This body joins a 30 mm shin tube to the hinge of a locking prosthetic knee. Heights run up the tube's axis from the body's lower rim. The tube enters 30 mm and must come free with a 5 mm key. The 10 mm hinge axle lies at 54 mm, 15 mm behind the axis; the 8 mm lock shaft crosses the axis at 41.7 mm. Between the supports swing a head 29 mm wide, through 140°, and a latch 28.6 mm wide, through 16°. Wire legs, 2.5 mm thick and 43.2 mm apart, hang from the shaft's ends. An M8x1 stop screw, leaning 31° rearward, passes 17.3 mm ahead of the axle; an M6x0.75 spring plug enters from the rear at 34 mm. A cover slides on the front. Proof puts 8.4 kN on the stop, or 5.7 kN on the shaft with 7.5 kN on the axle. Width limit 56 mm; sweat and rain; 1,500 a year, without costly tooling.

At 1,500 a year without costly tools, I mill and turn this from 7075-T6 and hard-anodise it. It becomes a fork, 50 mm wide, with a 29.1 mm slot. That leaves ears 10.45 mm thick to hold the axle.

The slot's floor slopes at 31°, square to the stop screw, and lies 12.6 mm from the axle's centre. It also ends the bending at 140°. Below it, a trough and two pockets take the latch. A recess in the outside of each cheek leaves 39.6 mm across at the lock shaft, so the wire legs hang inside the width of the ears. Each shaft bore still bears on 5 mm and sees about 71 MPa.

The tube's barrel has a 4 mm wall and a 2 mm slit at the rear, closed by an M6 screw across two lugs. In front, a 12.8 mm boss with a rounded crown gives the cover a ramp to ride on.

CAD program (CadQuery, mm):

```python
"""Lower section."""

import cadquery as cq
from math import acos, atan2, cos, degrees, hypot, radians, sin, sqrt, tan

knee_y = 15
knee_z = 54
lock_z = 41.7
axle_d, shaft_d, lead_in = 10, 8, 0.3
tube_d, tube_depth, tube_lead_in = 30, 30, 0.6  # socket for the 30 mm modular shin tube, H8
barrel_r, foot_chamfer_h, foot_chamfer_angle = 19, 2.5, 30
flare_r, flare_z = 12, 22.3
lug_w, lug_y, lug_fillet = 20, 24, 3.2
collar_r, collar_z, lug_top = 26.2, 14, 20
clamp_y, clamp_z, clamp_thread = 19, 9, 6
clamp_hole_d, clamp_seat_d = 6.4, 11  # on the side of the screw's head
slit_w, slit_r, slit_y, slit_z = 2, 20, 33, 15  # the slit ends in the saw's arc
fork_w, ear_r, ear_chamfer = 50, 12, 2.5
nose_r, shoulder_y = 19.2, 4.3
top_slope, brow_r, brow_run = 31, 30, 20
scallop_r, scallop_y, scallop_z = 6.5, 24, 32.6
waist_w, waist_r, waist_z, taper_z = 39.6, 6.5, 32.2, 44
bail_pocket_r, keeper_y, keeper_thread = 5.2, -10.6, 4
keeper_tap_x = -2.7
keeper_core_d = 3.3
keeper_core_x = -1.6
floor_slope, floor_depth, floor_fillet = 31, 12.6, 2.3  # the slot's floor
pocket_w, pocket_r, pocket_back, pocket_front, pocket_depth = 28.9, 2, 7.6, 6.1, 6
hook_room_front, hook_room_depth, land_w, land_r = 13.5, 2.4, 9, 3.2
trough_r, trough_l, trough_back, trough_back_r, trough_back_up = 5.9, 16, 6.7, 4.8, 1.5
finger_hole_d, finger_hole_l, screw_way_d = 6.5, 34, 4.5
stop_ahead, stop_tap_below, stop_hole_below, stop_room_d = 17.3, 28.6, 30.1, 10.6
stop_thread = 8
boss_w, boss_ahead, boss_crown_r, boss_crown_below = 12.8, 25.2, 4, 14
fine_pitch = 1
spring_z, spring_bore_d, spring_bore_y, spring_face_y, spring_face_d = 34, 5.2, -3, 17.2, 7.5
spring_thread = 6
spring_tap_l = 5.2
tongue_w = 28
bush_flange_t = 1
bush_recess_l = 0.5
end_play = 0.1
bush_face_x = tongue_w / 2 - bush_recess_l + bush_flange_t
slot_w = 2 * bush_face_x + end_play
axle_screw_x = 19.5
axle_screw_thread = 4
finger_w, finger_l, finger_angle = 3, 8.6, -144
finger_r = 1.5
FAR = 40  # beyond any face of a piece


def toward(start, angle, length):
    """The point at a length from start, at an angle from the second axis toward the first."""
    return start[0] + length * sin(radians(angle)), start[1] + length * cos(radians(angle))


def tangent(a, b):
    """The straight from circle a to circle b, each (x, y, radius); a negative radius turns clockwise."""
    span = hypot(b[0] - a[0], b[1] - a[1])
    slant = (a[2] - b[2]) / span
    side = atan2(b[1] - a[1], b[0] - a[0]) - acos(slant if abs(slant) < 1 - 1e-9 else round(slant))
    return [(x + r * cos(side), y + r * sin(side)) for x, y, r in (a, b)]


def outline(circles, plane="XY", offset=0):
    """A closed wire of arcs and their tangents, counter-clockwise; a circle of radius 0 is a corner."""
    straights = [tangent(a, b) for a, b in zip(circles, circles[1:] + circles[:1])]
    wire = cq.Workplane(plane).workplane(offset=offset).moveTo(*straights[-1][1])
    for (x, y, r), (_, start), (end, onward) in zip(circles, straights[-1:] + straights, straights):
        if r:
            first, last = (degrees(atan2(u - x, v - y)) for u, v in (start, end))
            swing = (last - first) % (360 if r < 0 else -360)
            wire = wire.threePointArc(toward((x, y), first + swing / 2, abs(r)), end)
        if hypot(end[0] - onward[0], end[1] - onward[1]) > 1e-4:
            wire = wire.lineTo(*onward)
    return wire.close()


def mirrored(half):
    """A symmetric outline from its right half, which runs from bottom to top."""
    return half + [(-x, y, r) for x, y, r in reversed(half) if x]


def lugged(radius, width, fillet_r, end):
    """The outline of a round with a lug at its rear."""
    x = width / 2 + fillet_r
    return mirrored([(0, 0, radius), (x, sqrt((radius + fillet_r) ** 2 - x**2), -fillet_r), (width / 2, end, 0)])


def at_x(x, outward=1):
    return cq.Plane((x, 0, 0), (0, outward, 0), (outward, 0, 0))


def slanted(origin, angle):
    """A plane whose normal leans from upright toward the rear; its y runs rearward."""
    return cq.Plane(origin, (1, 0, 0), (0, sin(radians(angle)), cos(radians(angle))))


def bore(plane, at, d, depth, mouth=0):
    """A hole down from a plane, with a 45 degree lead-in, to be subtracted."""
    hole = cq.Workplane(plane).moveTo(*at).circle(d / 2).extrude(-depth)
    if mouth:
        hole = hole.union(cq.Workplane(obj=cq.Solid.makeCone(
            d / 2 + mouth, d / 2, mouth, plane.toWorldCoords(at), plane.zDir * -1)))
    return hole


def cross_bore(at, d, width, mouth):
    """A hole along x between two faces, with a lead-in at each, to be subtracted."""
    return bore(at_x(width / 2), at, d, width / 2, mouth).mirror("YZ", union=True)


knee, lock = (knee_y, knee_z), (0, lock_z)
top_z, back_y = knee_z + ear_r, knee_y + ear_r
floor = slanted((0, *knee), floor_slope)
_, lock_t, lock_n = floor.toLocalCoords(cq.Vector(0, *lock)).toTuple()
foot_plan = lugged(barrel_r, lug_w, lug_fillet, lug_y)
foot_chamfer_w = foot_chamfer_h * tan(radians(foot_chamfer_angle))
sole_plan = lugged(barrel_r - foot_chamfer_w, lug_w - 2 * foot_chamfer_w, lug_fillet + foot_chamfer_w, lug_y - foot_chamfer_w)
collar_top = (collar_r + collar_z - lug_top, lug_top)
flare = [(barrel_r, lug_top, 0), (barrel_r + flare_r, flare_z, -flare_r), (FAR, flare_z + flare_r, 0)]
fork_plan = mirrored([(0, 0, nose_r), (fork_w / 2, shoulder_y, 0), (fork_w / 2, back_y + 1, 0)])
fork_rear = mirrored([(waist_w / 2, -1, 0), (waist_w / 2 + waist_r, waist_z, -waist_r), (fork_w / 2, taper_z, 0), (fork_w / 2, top_z + 1, 0)])
brow = toward(toward(knee, -top_slope, ear_r - brow_r), -90 - top_slope, brow_run)
fork_edge = [(FAR, scallop_z - scallop_r, 0), (scallop_y, scallop_z, -scallop_r), (*knee, ear_r), (*brow, brow_r), (brow[0] - brow_r, 0, 0)]
boss_crown = toward(toward(knee, floor_slope - 90, boss_ahead - boss_crown_r), floor_slope + 180, boss_crown_below)
boss_edge = [(*knee, ear_r), (*boss_crown, boss_crown_r), (*toward(toward(boss_crown, floor_slope - 90, boss_crown_r), floor_slope + 180, FAR / 2), 0)]
slot_section = mirrored([(slot_w / 2 - floor_fillet, floor_fillet - floor_depth, floor_fillet), (slot_w / 2, FAR - floor_depth, 0)])
pocket_x, land_x = pocket_w / 2 - pocket_r, land_w / 2 + land_r
pocket_plan = [(pocket_x, lock_t - pocket_front + pocket_r, pocket_r), (pocket_x, lock_t + pocket_back - pocket_r, pocket_r),
               (land_x, lock_t + pocket_back - land_r, land_r), (land_x, lock_t - pocket_front + land_r, land_r)]
hook_room_plan = mirrored([(pocket_x, lock_t - hook_room_front + pocket_r, pocket_r), (pocket_x, lock_t, pocket_r)])
trough_section = [(lock_t, lock_n, trough_r), (lock_t + trough_back - trough_back_r, lock_n + trough_back_up, trough_back_r), (lock_t + trough_back, 0, 0), (lock_t - trough_r, 0, 0)]
finger_hole_t = lock_t + toward((0, 0), finger_angle - floor_slope, finger_l)[0] - finger_r + sqrt(finger_hole_d**2 - finger_w**2) / 2


def make_lower_section():
    ears = (
        outline(fork_edge + [(FAR, 0, 0)], "YZ", -fork_w / 2)
        .extrude(fork_w)
        .faces("<X or >X")
        .edges()
        .chamfer(ear_chamfer)
    )
    # A boss ahead of the stop screw is the ramp on which the kneecap slides
    ears = ears.union(outline(boss_edge, "YZ", -boss_w / 2).extrude(boss_w))

    sole = cq.Solid.makeLoft([outline(sole_plan).val(), outline(foot_plan, offset=foot_chamfer_h).val()], True)
    collar = (
        cq.Workplane("XZ")
        .polyline([(0, 0), (collar_r, 0), (collar_r, collar_z), collar_top, (0, lug_top)])
        .close()
        .revolve(360, (0, 0, 0), (0, 1, 0))
    )
    foot = (
        outline(foot_plan, offset=foot_chamfer_h)
        .extrude(lug_top - foot_chamfer_h)
        .union(cq.Workplane(obj=sole))
        .intersect(collar)
    )

    # A turned flare, trimmed to the fork from above, from the side and from the rear
    part = (
        outline([(0, lug_top, 0), *flare, (FAR, top_z + 1, 0), (0, top_z + 1, 0)], "XZ")
        .revolve(360, (0, 0, 0), (0, 1, 0))
        .intersect(outline(fork_plan).extrude(top_z + 1))
        .intersect(ears)
        .intersect(outline(fork_rear, "XZ", -FAR).extrude(2 * FAR))
        .union(foot)
    )

    # Slot for the tongue; its floor is the flexion stop
    across = cq.Plane(floor.origin, floor.xDir, floor.yDir * -1)
    part = part.cut(outline(slot_section, across, -FAR).extrude(2 * FAR))

    # The latch lies in a trough with a pocket at each end; its heels stop on the floor ahead, its finger on the wall of the drain hole
    part = part.cut(outline(hook_room_plan, floor, lock_n - hook_room_depth).extrude(-lock_n))
    pocket = outline(pocket_plan, floor, lock_n - pocket_depth).extrude(-lock_n)
    part = part.cut(pocket).cut(pocket.mirror("YZ"))
    along = cq.Plane(floor.origin, floor.yDir, floor.xDir)
    part = part.cut(outline(trough_section, along, -trough_l / 2).extrude(trough_l))
    part = part.cut(bore(floor, (0, finger_hole_t), finger_hole_d, finger_hole_l))

    # Stop screw
    for d, depth in ((stop_room_d, hook_room_depth - lock_n), (stop_thread, stop_tap_below), (stop_thread - fine_pitch, stop_hole_below)):
        part = part.cut(bore(floor, (0, -stop_ahead), d, depth))

    # Pockets for the bail's legs, bores of axle and lock shaft, and the keeper screw's hole
    for side in (1, -1):
        part = part.cut(
            cq.Workplane(at_x(side * waist_w / 2, side))
            .center(0, (lock_z + waist_z) / 2)
            .slot2D(lock_z - waist_z + 2 * bail_pocket_r, 2 * bail_pocket_r, 90)
            .extrude(fork_w / 2)
        )
    part = part.cut(cross_bore(knee, axle_d, fork_w, lead_in))
    part = part.cut(cross_bore(lock, shaft_d, waist_w, lead_in))
    for d, end in ((keeper_thread, keeper_tap_x), (keeper_core_d, keeper_core_x)):
        part = part.cut(bore(at_x(-fork_w / 2, -1), (-keeper_y, lock_z), d, fork_w / 2 + end))

    # Tube socket
    part = part.cut(bore(cq.Plane((0, 0, 0), (1, 0, 0), (0, 0, -1)), (0, 0), tube_d, tube_depth, tube_lead_in))

    # From the rear: the spring's bore, the way to the latch's screw, and the axle's screws
    for x, z, d, end in ((0, spring_z, spring_face_d, spring_face_y), (0, spring_z, spring_thread, spring_face_y - spring_tap_l), (0, spring_z, spring_bore_d, spring_bore_y),
                         (0, lock_z, screw_way_d, 0), (axle_screw_x, knee_z, axle_screw_thread, knee_y), (-axle_screw_x, knee_z, axle_screw_thread, knee_y)):
        part = part.cut(bore(cq.Plane((x, FAR, z), (1, 0, 0), (0, 1, 0)), (0, 0), d, FAR - end))

    # Clamp screw and slit
    seat = at_x(lug_w / 2)
    part = part.cut(bore(at_x(lug_w / 2 + lug_w), (clamp_y, clamp_z), clamp_seat_d, lug_w))
    part = part.cut(bore(seat, (clamp_y, clamp_z), clamp_hole_d, lug_w / 2))
    part = part.cut(bore(seat, (clamp_y, clamp_z), clamp_thread, lug_w + barrel_r))
    slit = (
        cq.Workplane("YZ")
        .workplane(offset=-slit_w / 2)
        .center(slit_y, 0)
        .slot2D(2 * slit_z + 2 * slit_r, 2 * slit_r, 90)
        .extrude(slit_w)
    )
    return part.cut(slit)


result = make_lower_section()
```
